Design the pressure housing of a swing actuator in which a rubber-lipped vane sweeps half a turn. Measure from the chamber's middle on the shaft axis; front is the adjusting end.
- The vane needs a smooth half ring of 43.5 mm radius, 25 mm wide, with 11.5 mm rim corners. It enters from below.
- The base's floor lies 21.5 mm below the axis. M6 screws come up at ±56 mm. Rails 31.4 ±0.02 mm apart and 2 mm high, centred at ±26 mm and 25 mm long, can hold the foot.
- Flanged bushes: rear 23 mm outside, flange 30, seated 23 mm back; front 28 mm outside, flange 35, seated 33.2 mm forward. Both are 10 mm long under the flange.
- The machine's face is 18 mm back, with a 42 H8 pilot bore.
- A turning scale of 41.8 mm radius starts 20.5 mm forward and needs a fixed mark on top.
- 8 bar; 1.5 kN on a bush; 20,000 a year.

A joint in the chamber would cut or leak at the vane's lips, so the shell is one piece, open at the foot. Zinc die casting suits the shape and the volume: the outside parts along a central ridge, and one slide forms the chamber. The chamber has only 0.6° of draft on its sides, so the lips can follow the wall.

The side walls are 4 mm thick at the axis. Air pushes them apart at the open foot, so four rebates are milled there to 31.4 ±0.02 mm, to sit between the base's rails.

Two lugs are tapped M6, 16 mm deep. Both bushes get bored seats in bosses as wide as their flanges. Chamfers at the bores' edges inside the chamber let the vane's rubber ride over them.

A 42 h8 spigot stands 4 mm beyond the machine's face to centre the drive. A raised index on top marks the scale. The outside is lacquered, except for the milled rebates and the spigot, which stay bare because a coat would spoil their fits.

The model, in FreeCAD:

```python
"""Shell. The origin is the chamber's middle on the shaft axis; z runs forward along the shaft and y runs up."""

import math
import FreeCAD as App
import Part
from FreeCAD import Vector

AXIS_H = 43
DRAFT = 1
EDGE = 0.5  # round on the castings' edges
ROOM_R, ROOM_HALF, ROOM_ROUND = 43.5, 12.5, 11.5
FINE_DRAFT = 0.6  # on faces that seal or fit as they leave the tool
FLARE = 1.5  # the walls spread toward the open side
MOUTH_LEAD, MOUTH_SLOPE = 0.5, 20  # eases the seals into the chamber
CORE_DRAFT = 1.5
SEAT = 21.5
SCREW_X = 56
SCREW_D = 6
SCREW_CORE = 5
RAIL_X = 26
RAIL_L = 25
RAIL_Y = 15.7
FOOT = AXIS_H - SEAT
RIDGE_R, RIDGE_HALF, RIDGE_DRAFT = 48.7, 7.3, 4
SEAM_H, SEAM_HALF, SEAM_DRAFT = 0.3, 0.6, 20  # bead along the parting
DOME_R, DOME_HALF, DOME_ROUND = 50.6, 17.2, 20
SIDE_R, SIDE_HALF = 41.8, 16.5
LUG_X, LUG_TOP, LUG_SLOPE, LUG_HALF, LUG_ROUND, LUG_DRAFT = 62, 4, 22, 6.8, 1.8, 3
MARK_X, MARK_Y, MARK_D, MARK_DEEP = 55, -10.5, 5.5, 0.3  # ejector seats
INDEX_R, INDEX_W, INDEX_SLOPE = 45.8, 3.2, 25
LUG_THREAD, LUG_DRILLED = 16, 19
LUG_CORE_X, LUG_CORE_L, LUG_CORE_W, LUG_CORE_DEEP = 49.3, 3.6, 8.5, 21.5
BOSS_FRONT, BOSS_BACK, BOSS_ROOT, FRONT_SEAT = 33.2, 23, 2.5, 15.5  # each boss is as wide as its bush's flange
BORE_RAMP = 0.8  # chamfer in the chamber that the hub rings ride over at assembly
REBATE_D, REBATE_H = 6.35, 2.2  # the foot is milled to sit between the rails without play
SPIGOT_D, SPIGOT_IN, SPIGOT_END = 42, 36, 22  # centring spigot 42 h8
BUSH_D = 20
DISC_BUSH_D = 25
BUSH_T = 1.5
BUSH_FLANGE = 5
BUSH_OD, DISC_BUSH_OD = BUSH_D + 2 * BUSH_T, DISC_BUSH_D + 2 * BUSH_T

ORIGIN = Vector(0, 0, 0)
X_AXIS = Vector(1, 0, 0)
Z_AXIS = Vector(0, 0, 1)


def tan(angle):
    return math.tan(math.radians(angle))


def polar(radius, angle):
    return radius * math.cos(math.radians(angle)), radius * math.sin(math.radians(angle))


def line(start, end):
    return Part.LineSegment(start, end).toShape()


def arc(start, middle, end):
    return Part.Arc(start, middle, end).toShape()


def prism(edges, height):
    return Part.Face(Part.Wire(edges)).extrude(Vector(0, 0, height))


def tapered(low, high):
    """The solid between two outlines of matching edges, with flat and conical sides."""
    faces = [Part.Face(Part.Wire(low)), Part.Face(Part.Wire(high))]
    for a, b in zip(low, high):
        a_start, b_start = a.valueAt(a.FirstParameter), b.valueAt(b.FirstParameter)
        if isinstance(a.Curve, Part.Circle):
            sweep = math.degrees(a.LastParameter - a.FirstParameter)
            faces.append(line(a_start, b_start).revolve(a.Curve.Center, a.Curve.Axis, sweep))
        else:
            a_end, b_end = a.valueAt(a.LastParameter), b.valueAt(b.LastParameter)
            faces.append(Part.Face(Part.makePolygon([a_start, a_end, b_end, b_start, a_start])))
    return Part.makeSolid(Part.makeShell(faces))


def outline(corners, grow, z):
    """Edges of a counterclockwise polygon with its sides moved out by grow.

    Each corner is (x, y, round); the round of an inner corner is negative.
    """
    points = [Vector(x, y, z) for x, y, _ in corners]
    rounds = []
    for i, (_, _, radius) in enumerate(corners):
        here, ahead = points[i], points[(i + 1) % len(points)]
        n1 = (here - points[i - 1]).cross(Z_AXIS).normalize()
        n2 = (ahead - here).cross(Z_AXIS).normalize()
        mitre = (n1 + n2) * (1 / (1 + n1.dot(n2)))
        if radius:
            centre = here - mitre * radius
            middle = (n1 + n2).normalize()
            rounds.append([centre + n * (radius + grow) for n in (n1, middle, n2)])
        else:
            rounds.append([here + mitre * grow])
    edges = []
    for i, points_here in enumerate(rounds):
        edges.append(line(rounds[i - 1][-1], points_here[0]))
        if len(points_here) == 3:
            edges.append(arc(*points_here))
    return edges


def oblong(half_x, half_y, radius):
    """Corners of a rounded rectangle about the origin."""
    return [(-half_x, -half_y, radius), (half_x, -half_y, radius), (half_x, half_y, radius), (-half_x, half_y, radius)]


def slot(length, width, z=0):
    """Outline of a slot along x, measured over its round ends."""
    x, r = (length - width) / 2, width / 2
    return [
        line(Vector(-x, -r, z), Vector(x, -r, z)),
        arc(Vector(x, -r, z), Vector(x + r, 0, z), Vector(x, r, z)),
        line(Vector(x, r, z), Vector(-x, r, z)),
        arc(Vector(-x, r, z), Vector(-x - r, 0, z), Vector(-x, -r, z)),
    ]


def turned(points):
    """A body of revolution about the z axis from its (r, height) corners."""
    corners = [Vector(r, 0, height) for r, height in points]
    return Part.Face(Part.makePolygon(corners + corners[:1])).revolve(ORIGIN, Z_AXIS, 360)


def at_foot(body, x=0, z=0):
    """Stands a body on the shell's foot, with its z axis pointing into the shell."""
    return body.rotated(ORIGIN, X_AXIS, -90).translated(Vector(x, -FOOT, z))


def tapped(x, thread, length, core, depth):
    """A blind tapped hole up from the foot, ending in the drill's 140 degree point."""
    points = [(0, 0), (thread / 2, 0), (thread / 2, length), (core / 2, length), (core / 2, depth), (0, depth + core / 2 * tan(20))]
    return at_foot(turned(points), x)


def arch(radius, z=0):
    """Outline of the housing: a half round on two spreading legs that run past the foot."""
    (x, y), low = polar(radius, FLARE), FOOT + 5
    toe = x + (y + low) * tan(FLARE)
    right, left = Vector(x, y, z), Vector(-x, y, z)
    right_toe, left_toe = Vector(toe, -low, z), Vector(-toe, -low, z)
    return [
        arc(right, Vector(0, radius, z), left),
        line(left, left_toe),
        line(left_toe, right_toe),
        line(right_toe, right),
    ]


def drafted_arch(radius, height, draft):
    return tapered(arch(radius), arch(radius - height * tan(draft), height))


def crown(body, z):
    """The edges of a body's upper face at height z, without the one along its foot."""
    return [e for e in body.Edges if abs(e.CenterOfMass.z - z) < 0.001 and e.CenterOfMass.y > -FOOT]


def rounded_arch(radius, half, rounding):
    body = prism(arch(radius, -half), 2 * half)
    return body.makeFillet(rounding, crown(body, half))


def chamber():
    """The half ring that the vane sweeps, open toward the base."""
    half = rounded_arch(ROOM_R, ROOM_HALF, ROOM_ROUND)
    upper = Part.makeBox(4 * ROOM_R, 4 * ROOM_R, 2 * ROOM_HALF, Vector(-2 * ROOM_R, -2 * ROOM_R, 0))
    room = half.rotated(ORIGIN, X_AXIS, -FINE_DRAFT).common(upper)
    return room.fuse(room.mirror(ORIGIN, Z_AXIS))


def mouth(grow, z):
    """The chamber's opening at the shell's foot."""
    length, width = ROOM_R + FOOT * tan(FLARE), ROOM_HALF + FOOT * tan(FINE_DRAFT)
    return outline(oblong(length, width, ROOM_ROUND), grow, z)


def drafted_lug(grow, height, draft):
    top = [LUG_TOP - (x - RIDGE_R) * tan(LUG_SLOPE) for x in (LUG_X - 1, RIDGE_R)]
    corners = [
        (ROOM_R, -FOOT - 2, 0),
        (LUG_X, -FOOT - 2, 0),
        (LUG_X - 1, top[0], LUG_ROUND + 0.7),
        (RIDGE_R, top[1], -LUG_ROUND - 0.7),
        (RIDGE_R - 2, 2 * LUG_TOP, 0),
        (ROOM_R - 2, 2 * LUG_TOP, 0),
    ]
    return tapered(outline(corners, grow, 0), outline(corners, grow - height * tan(draft), height))


def shell_body():
    """The shell's outside: dome, ridge, flat sides and lugs."""
    lug = drafted_lug(0, LUG_HALF, LUG_DRAFT).fuse(drafted_lug(SEAM_H, SEAM_HALF, SEAM_DRAFT)).removeSplitter()
    lug = lug.makeFillet(LUG_ROUND, [e for e in crown(lug, LUG_HALF) if e.CenterOfMass.x > ROOM_R + 2])
    slab = Part.makeBox(
        4 * DOME_R, 4 * DOME_R, SIDE_HALF - EDGE - RIDGE_HALF, Vector(-2 * DOME_R, -2 * DOME_R, RIDGE_HALF)
    )
    body = rounded_arch(DOME_R, DOME_HALF, DOME_ROUND).common(slab)
    body = body.fuse(drafted_arch(RIDGE_R, RIDGE_HALF, RIDGE_DRAFT)).removeSplitter()
    body = body.fuse(drafted_arch(SIDE_R, SIDE_HALF, 2 * DRAFT)).removeSplitter()
    body = body.makeFillet(EDGE, crown(body, SIDE_HALF))
    # where the side's step meets the dome
    step = [
        e
        for e in body.Edges
        if e.Length > FOOT
        and e.CenterOfMass.y > -FOOT
        and ROOM_HALF < e.CenterOfMass.z < SIDE_HALF - 2 * EDGE
    ]
    body = body.makeFillet(EDGE, step)
    below = Part.makeBox(4 * LUG_X, FOOT, 4 * LUG_X, Vector(-2 * LUG_X, -2 * FOOT, -2 * LUG_X))
    body = body.fuse(drafted_arch(RIDGE_R + SEAM_H, SEAM_HALF, SEAM_DRAFT)).removeSplitter()
    body = body.fuse(lug).fuse(lug.mirror(ORIGIN, X_AXIS)).removeSplitter().cut(below)
    return body.fuse(body.mirror(ORIGIN, Z_AXIS)).removeSplitter()


def rims(body, z, low, high):
    """The round edges at height z with a diameter between low and high."""
    return [
        e
        for e in body.Edges
        if isinstance(e.Curve, Part.Circle)
        and abs(e.Curve.Center.z - z) < 0.01
        and low < 2 * e.Curve.Radius < high
    ]


shell = shell_body()
for x in (-MARK_X, MARK_X):
    shell = shell.cut(Part.makeCylinder(MARK_D / 2, 2 * MARK_DEEP, Vector(x, MARK_Y, LUG_HALF - MARK_DEEP)))

# the index that the scale is read against
index_corners = oblong(INDEX_W / 2, 4, EDGE)
index = tapered(
    outline(index_corners, 0, LUG_HALF),
    outline(index_corners, -(SIDE_HALF - LUG_HALF) * tan(DRAFT), SIDE_HALF),
).translated(Vector(0, INDEX_R - 4, 0))
slope = Part.makeBox(20, 20, 20, Vector(-10, -10, 0))
slope = slope.rotated(ORIGIN, X_AXIS, -INDEX_SLOPE).translated(Vector(0, SIDE_R, SIDE_HALF))
shell = shell.fuse(index.cut(slope)).removeSplitter()

# bearing bosses, and the centring spigot on the output side
for end, bore in ((BOSS_FRONT, DISC_BUSH_D), (-BOSS_BACK, BUSH_D)):
    shell = shell.fuse(
        turned([(0, 0), (bore / 2 + BUSH_FLANGE + abs(end) * tan(DRAFT), 0), (bore / 2 + BUSH_FLANGE, end), (0, end)])
    )
shell = shell.fuse(
    turned([(SPIGOT_IN / 2 - 1, 0), (SPIGOT_D / 2, 0), (SPIGOT_D / 2, -SPIGOT_END), (SPIGOT_IN / 2 + 0.5, -SPIGOT_END)])
).removeSplitter()
for side, radius in ((SIDE_HALF, BOSS_ROOT), (-SIDE_HALF, 0.9)):
    shell = shell.makeFillet(radius, rims(shell, side, BUSH_OD, SPIGOT_D - 1))

shell = shell.cut(chamber())
lead = 4 * MOUTH_LEAD
shell = shell.cut(at_foot(tapered(mouth(MOUTH_LEAD, 0), mouth(MOUTH_LEAD - lead * tan(MOUTH_SLOPE), lead))))
narrowing = 2 * LUG_CORE_DEEP * tan(CORE_DRAFT)
lug_core = tapered(
    slot(LUG_CORE_W, LUG_CORE_L),
    slot(LUG_CORE_W - narrowing, LUG_CORE_L - narrowing, LUG_CORE_DEEP),
).rotated(ORIGIN, Z_AXIS, 90)
rebate = prism(slot(RAIL_L + 1 + REBATE_D, REBATE_D), REBATE_H)
for side in (-1, 1):
    shell = shell.cut(at_foot(lug_core, side * LUG_CORE_X))
    for z in (-RAIL_Y - REBATE_D / 2, RAIL_Y + REBATE_D / 2):
        shell = shell.cut(at_foot(rebate, side * RAIL_X, z))

# the bushes' seats, chamfered for the bend under each flange, and a ramp on both edges in the chamber
shell = shell.cut(Part.makeCylinder(BUSH_OD / 2, 4 * BOSS_FRONT, Vector(0, 0, -2 * BOSS_FRONT)))
shell = shell.cut(Part.makeCylinder(DISC_BUSH_OD / 2, 2 * FRONT_SEAT, Vector(0, 0, BOSS_FRONT - FRONT_SEAT)))
for end, seat in ((-BOSS_BACK, BUSH_OD), (BOSS_FRONT, DISC_BUSH_OD)):
    shell = shell.makeChamfer(BUSH_T, rims(shell, end, seat - 1, seat + 1))
ramp = BUSH_OD / 2 + BORE_RAMP
shell = shell.cut(
    turned([(0, ROOM_HALF + ramp), (ramp + 1, ROOM_HALF - 1), (ramp + 1, 1 - ROOM_HALF), (0, -ROOM_HALF - ramp)])
)
for x in (-SCREW_X, SCREW_X):
    shell = shell.cut(tapped(x, SCREW_D, LUG_THREAD, SCREW_CORE, LUG_DRILLED))

result = shell
Part.show(result)
```
